A scrubber's handle is locked by a slit collar on its tube. One bolt draws the collar's two ears together and is also the pivot of a stay between them. Distances run from the outer face of the near ear.

- Near ear: 0 to 13, bore 10 mm.
- Stay: 5 mm thick, centred at 17, 10 mm hole; it turns on the bolt by about 3° and loads it with up to 800 N.
- Far ear: 21 to 34. Its bore is 10 mm up to 22.5, then 11 mm.
- The ears may close by up to 2 mm.
- Beyond the far ear: a 1.6 mm washer and a hand knob with an M8 thread 22 mm deep.
- Clamping force about 2 kN, by one hand: the bolt must not turn with the knob.
- In full view, often wet.
- 1,500 a year.

One hand turns the knob, so something else must hold the bolt. The first 12 mm under the head is 10.05 mm in diameter and is pressed into the near ear's 10 mm bore. No flats or spanner are needed, and the head can be a plain dome, 20 mm across and 4.5 mm high.

The rest of the shank is 9.97 mm, a close pivot for the stay that still slides in the far ear. It ends at 31 mm, 3 mm inside the far ear's outer face, so the knob still clamps when the ears have closed by 2 mm.

An M8 thread runs on to 55 mm and fills about 19 mm of the knob. The smallest section is the 6.2 mm thread relief, where 2 kN gives 66 MPa.

Stainless 303 turns easily, polishes well and needs no plating that the press fit would scrape off. The bolt is turned from bar.

CAD program (FreeCAD, mm):

```python
"""Clamp bolt. The near ear's outer face is z = 0; the shank points to -Z, so the brief's distances are negative here."""

import math

import FreeCAD as App
import Part
from FreeCAD import Vector

RELIEF = 2.5
CLAMP_HOLE = 10
CLAMP_SHANK = 31
CLAMP_THREAD = 8
CLAMP_L = 55
CLAMP_HEAD_D = 20
CLAMP_HEAD_H = 4.5

SHANK_R, TIGHT_R, TIGHT_L = CLAMP_HOLE / 2 - 0.015, CLAMP_HOLE / 2 + 0.025, 12
BOLT_SHANK = [(SHANK_R - 0.5, -CLAMP_SHANK), (SHANK_R, 0.5 - CLAMP_SHANK), (SHANK_R, -TIGHT_L - 0.5), (TIGHT_R, -TIGHT_L), (TIGHT_R, 0), (CLAMP_HEAD_D / 2, 0)]
BOLT_DOME = [(CLAMP_HEAD_D / 2, 1), (5.5, CLAMP_HEAD_H), (0, CLAMP_HEAD_H)]
DOME_FILLET = 9

# Tight in the near ear, so that it can't turn; its fitted shank is the stay's pin
r, relief = CLAMP_THREAD / 2, -CLAMP_SHANK - RELIEF

# The fillet between the head's slope and its flat top
rim, corner, top = [Vector(x, 0, z) for x, z in BOLT_DOME]
slope = math.atan2(corner.z - rim.z, rim.x - corner.x)
center = corner - Vector(DOME_FILLET * math.tan(slope / 2), 0, DOME_FILLET)
arc_start, arc_mid, arc_end = [
    center + Vector(math.sin(a), 0, math.cos(a)) * DOME_FILLET for a in (slope, slope / 2, 0)
]

points = [
    (0, -CLAMP_L), (r - 1, -CLAMP_L), (r, 1 - CLAMP_L), (r, relief), (r - 0.9, relief), (r - 0.9, -CLAMP_SHANK),
    *BOLT_SHANK,
]
outline = Part.makePolygon([arc_end, top] + [Vector(x, 0, z) for x, z in points] + [rim, arc_start])
dome = Part.Arc(arc_start, arc_mid, arc_end).toShape()
profile = Part.Face(Part.Wire(outline.Edges + [dome]))

result = profile.revolve(Vector(0, 0, 0), Vector(0, 0, 1), 360)
Part.show(result)
```
